A motor at the rear of a robot's forearm drives a bevel gear at its front through this part, at up to 3,000 rpm, with 22 N m when the motor's brake closes. From the part's rear end, a 20 mm coupling covers the first 33 mm, needle rollers run directly on the part at 187 to 203, 849 to 865 and 982 to 998 mm, and the gear, with a 20 mm bore, sits from 1,004 to 1,029 mm; nothing may stand out beyond the gear's front face. Both hubs have keyways 6 mm wide and 2.8 mm deep. The bearings are inside a turning tube and cannot be reached once assembled, and 300 parts are needed a year.

Rollers that run on the shaft itself need a hard, ground surface, and shafting is sold that way, hardened and ground to h6. A 20 mm bar is sawn to 1,028 mm, 1 mm short of the gear's front face, and needs no other work on its diameter.

The longest free span is 662 mm between bearing centres. Taken as simply supported, it whirls at about 5,500 rpm, well above 3,000.

Key seats 6 mm wide and 3.5 mm deep are milled in line: 28 mm long at the rear, and 22 mm at the front, where the gear is short. Beside them a 16.5 mm core remains, which 22 N m load with 25 MPa in shear. The front key bears on its hub with 55 MPa.

Both ends taper to 19 mm over 1.5 mm, so that the shaft enters the needle bearings and hubs without damage.

CAD program (OpenSCAD, mm):

```openscad
// A6 drive shaft.

$fn = 96;

FOREARM_LENGTH = 1100;
LEAD_IN = 0.5;
FORK_CROSS = -206;
MITRE_DISH = 20;
MITRE_END = 46;
SHIM = 1;  // behind each mitre gear; chosen from 0.1 to 2 to set its mounting distance
SHAFT_D = 20;
SHAFT_REAR = -155;
KEY_WIDE = 6;
KEY_DEPTH = 3.5;  // of the seat in the shaft
SHORT_KEY = 22;
LONG_KEY = 28;

SMALL_KEY = (MITRE_DISH + MITRE_END + SHIM) / 2;
MITRE_X = FOREARM_LENGTH + FORK_CROSS;
SHAFT_LONG = MITRE_X - MITRE_DISH - SHIM - SHAFT_REAR;
REAR_KEY_Z = 18;
FRONT_KEY_Z = MITRE_X - SMALL_KEY - SHAFT_REAR;

// A shaft's key seat on +x.
module key_seat(z, long) {
    translate([SHAFT_D / 2 - KEY_DEPTH, 0, z])
        rotate([0, 90, 0])
            linear_extrude(KEY_DEPTH + 1)
                hull()
                    for (side = [-1, 1])
                        translate([side * (long - KEY_WIDE) / 2, 0])
                            circle(d = KEY_WIDE);
}

module shaft() {
    rotate_extrude()
        polygon([
            [0, 0],
            [SHAFT_D / 2 - LEAD_IN, 0],
            [SHAFT_D / 2, 3 * LEAD_IN],
            [SHAFT_D / 2, SHAFT_LONG - 3 * LEAD_IN],
            [SHAFT_D / 2 - LEAD_IN, SHAFT_LONG],
            [0, SHAFT_LONG]
        ]);
}

difference() {
    shaft();
    key_seat(REAR_KEY_Z, LONG_KEY);
    key_seat(FRONT_KEY_Z, SHORT_KEY);
}
```
